- Job: give a servo motor's rotor a place at each end where metal can be drilled away for balancing, up to 1 g mm an end.
- Datum: the end face of the rotor core. The ring is glued to it and also covers the ends of ten magnets, whose outsides form a 22.4 mm circle.
- Shaft through the middle: 10.03 mm.
- At the rear end the ring is also the spacer between the core and an 11.5 mm shoulder on the shaft, 3 mm from the datum. At the front end a fixed bearing ring begins 3.75 mm from it.
- The rotor turns in a 23.4 mm bore at up to 4500 r/min.
- Neighbouring magnets have opposite poles, and their flux must not be shorted.
- 120,000 a year, the same at both ends.

A steel ring across the magnets' ends would join north to south, so it has to be non-magnetic. Brass C260 is also three times as dense as aluminium, and so gives more correction for each hole.

A 2 mm hole at 9 mm radius, drilled 2.5 mm deep to the tip of a 118° point, removes 0.056 g, or 0.5 g mm. Two of them side by side just reach the 1 g mm asked for, and there is room for a third. The depth must be counted to the tip: 2.5 mm at full width would put the 0.6 mm point through the ring.

The shoulder sets the thickness at 3 mm, which leaves 0.75 mm to the bearing at the front. The outside is 22.4 mm, flush with the magnets: as far out as it can work without coming nearer the stator than they do. The bore of 10.1 mm slides over the shaft, yet leaves the shoulder 0.7 mm of ring to bear on.

It is a plain flat ring, so a compound die pierces and blanks it in one stroke, which keeps bore and outside concentric.

CAD program (CadQuery, mm):

```python
"""Balance ring."""

import cadquery as cq

BORE_D = 23.4
AIR_GAP = 0.35
BAND_T = 0.15
MAGNET_D = BORE_D - 2 * (AIR_GAP + BAND_T)
BALANCE_T, BALANCE_BORE = 3, 10.1


result = (
    cq.Workplane("XY")
    .circle(MAGNET_D / 2)
    .circle(BALANCE_BORE / 2)
    .extrude(BALANCE_T)
)
```
